- Middle frame of a model submarine's rack; carries the ballast drive.
- Datum: aft face on the shaft line; places are (y to port, z up).
- Rack rods, M3: (±32, 28), (±10.7, -34.5).
- Bearing 19 x 5 mm at (0, 10), from aft; thrust forward 120 N, peak 350 N.
- Idler pin 3 mm: (23.5, -2.0). Motor on the fore face: (31.0, 12.7), pilot 6.4 mm, two M3 screws 17 mm apart upright. Gear centres: 26.4 and 16.5 mm.
- Tank tie rods, M3, in 6 mm posts: 30.5 mm from (0, 10), at 55°, 175°, 295°.
- Guide rod 3 mm (13, 10); trim pin 6 mm (-25, -9.5); aerial tube 3 mm (-26, 35).
- 3 mm tray tabs, undersides: y ±32–39 at -18.5; ±22–32 at -23.5; ±9–17 at -0.5 and 20.
- Grommets for 9 mm holes in a 6 mm panel: (±39.8, -9.2).
- Slides in through a ring of 47.5 mm radius.
- 1,000 a year.

Bearing, idler pin and motor must keep their distances or the gears bind, so one stiff plate holds all three. It is milled from 6061-T6, with every hole, seat and slot cut from the aft face in one set-up.

The plate is 6 mm thick, as the grommets need. The bearing's seat takes 5 mm of that and leaves a 1 mm lip with a 17 mm hole. At 350 N the lip's root sees 6 MPa in shear (π x 19 x 1 mm), which is little for aluminium.

The tank's posts stand in 6.2 mm seats, 1.5 mm deep, which locate the tank against the gears. The motor's screw heads sink into the same size of seat. Pins and guide rod have 0.04 mm of play for glue.

The rim is 94 mm across and clears the ring by 0.5 mm. Both its edges have a 0.8 mm chamfer, so that the rack slides in without catching.

The part in FreeCAD (millimetres):

```python
"""Gear plate. The rack's middle frame, with z = 0 on its aft face. Here x points to port, y up and z forward."""

import FreeCAD as App
import Part
from FreeCAD import Vector
from math import cos, radians, sin, sqrt

M3_CLEAR = 3.4
RUN_FIT = 0.04
RACK_R, SHEET_T, PLATE_T, ROD_HOLE = 47, 3, 6, 3.2
PLATE_BREAK = 0.8  # on both edges of the gear plate's rim
TOP_RODS, KEEL_RODS = ((32, 28), (-32, 28)), ((10.7, -34.5), (-10.7, -34.5))
BEAM_SLEEVE = 6
TRIM_PIN, TRIM_PIN_AT = (BEAM_SLEEVE, 50), (-25, -9.5)
SLOT_PLAY = 0.2
SIDE_TRAY_Z = -18.5
BATTERY_TRAY_Z = -23.5
GUARD_Z = -0.5
BOARD_TRAY_Z = 20
SIDE_TAB = (32, 39)
BATTERY_TAB = (22, 32)
BOARD_TAB = (9, 17)
PLATE_WAY = (39.8, -9.2)  # the cables' holes on each side of the gear plate
CABLE_HOLE = 9
MOTOR_370 = (24.4, 31, 6.4, 2, 2, 14, 17)
TANK_Z = 10
POST_D = 6
POST_SEAT = 1.5
TIE_R = 30.5
TIE_ANGLES = (55, 175, 295)
BEARING = (10, 19, 5)  # 6800
BEARING_LIP_D = 17
PINION_TEETH = 12
WHEEL_TEETH = 54
FINE = 0.5
COARSE = 0.8
IDLER_ANGLE, PINION_ANGLE = -27, 63
GUIDE_Y = 13
GUIDE_D = 3
AERIAL_AT = (-26, 35)


def polar(r, angle, centre=(0, 0)):
    return centre[0] + r * cos(radians(angle)), centre[1] + r * sin(radians(angle))


def gear_distance(module):
    return module * (PINION_TEETH + WHEEL_TEETH) / 2


def rims(part, radius):
    """A piece's round edges of one radius."""
    return [edge for edge in part.Edges if isinstance(edge.Curve, Part.Circle) and abs(edge.Curve.Radius - radius) < 1e-6]


def rim(part, radius, z):
    return [edge for edge in rims(part, radius) if abs(edge.Curve.Center.z - z) < 1e-6]


TANK_AT = (0, TANK_Z)
IDLER_AT = polar(gear_distance(COARSE), IDLER_ANGLE, TANK_AT)
TANK_MOTOR_AT = polar(gear_distance(FINE), PINION_ANGLE, IDLER_AT)
TIES = [polar(TIE_R, angle, TANK_AT) for angle in TIE_ANGLES]
RODS = TOP_RODS + KEEL_RODS
PLATE_WAYS = [(side * PLATE_WAY[0], PLATE_WAY[1]) for side in (-1, 1)]
FORE_TABS = [(BATTERY_TAB, BATTERY_TRAY_Z), (BOARD_TAB, GUARD_Z), (BOARD_TAB, BOARD_TRAY_Z)]
PLATE_TABS = [(SIDE_TAB, SIDE_TRAY_Z), *FORE_TABS]


def hole(at, radius, depth=PLATE_T):
    """A cylinder to cut from the aft face."""
    return Part.makeCylinder(radius, depth, Vector(at[0], at[1], 0))


def tab_slots(*tabs):
    """Round-ended slots for the tabs of trays: (tab, underside of the tray), on both sides. A tab's corners leave it half the play each way."""
    width = SHEET_T + SLOT_PLAY
    corners = sqrt(width**2 - SHEET_T**2)
    r = width / 2
    slots = []
    for (y0, y1), z in tabs:
        half = (y1 - y0 - corners + SLOT_PLAY) / 2
        y = z + SHEET_T / 2
        for side in (1, -1):
            x = side * (y0 + y1) / 2
            a, b = Vector(x - half, y - r, 0), Vector(x + half, y - r, 0)
            c, d = Vector(x + half, y + r, 0), Vector(x - half, y + r, 0)
            outline = Part.Wire([
                Part.LineSegment(a, b).toShape(),
                Part.Arc(b, Vector(x + half + r, y, 0), c).toShape(),
                Part.LineSegment(c, d).toShape(),
                Part.Arc(d, Vector(x - half - r, y, 0), a).toShape(),
            ])
            slots.append(Part.Face(outline).extrude(Vector(0, 0, PLATE_T)))
    return slots


def frame(tabs, ways=()):
    """A frame's disc with its slots and its holes for the rods, the aerial's tube and the cables."""
    holes = [hole(at, ROD_HOLE / 2) for at in (*RODS, AERIAL_AT)]
    holes += [hole(at, CABLE_HOLE / 2) for at in ways]
    return Part.makeCylinder(RACK_R, PLATE_T).cut(holes + tab_slots(*tabs))


def tank_motor_screws():
    return [(TANK_MOTOR_AT[0], TANK_MOTOR_AT[1] + way * MOTOR_370[6] / 2) for way in (1, -1)]


plate = frame(PLATE_TABS, PLATE_WAYS)
plate = plate.makeChamfer(PLATE_BREAK, rims(plate, RACK_R))

screws = [*TIES, *tank_motor_screws()]
holes = [hole(TANK_AT, BEARING_LIP_D / 2)]
holes += [hole(at, M3_CLEAR / 2) for at in screws]
for places, d in (([IDLER_AT, (GUIDE_Y, TANK_Z)], GUIDE_D + RUN_FIT), ([TRIM_PIN_AT], TRIM_PIN[0] + RUN_FIT), ([TANK_MOTOR_AT], MOTOR_370[2] + 0.1)):
    holes += [hole(at, d / 2) for at in places]
plate = plate.cut(holes)

seats = [hole(TANK_AT, BEARING[1] / 2, BEARING[2])]
seats += [hole(at, POST_D / 2 + 0.1, POST_SEAT) for at in screws]
plate = plate.cut(seats)

plate = plate.makeChamfer(0.4, rim(plate, BEARING[1] / 2, 0) + rim(plate, (GUIDE_D + RUN_FIT) / 2, 0) + rim(plate, (TRIM_PIN[0] + RUN_FIT) / 2, 0))

result = plate
Part.show(result)
```
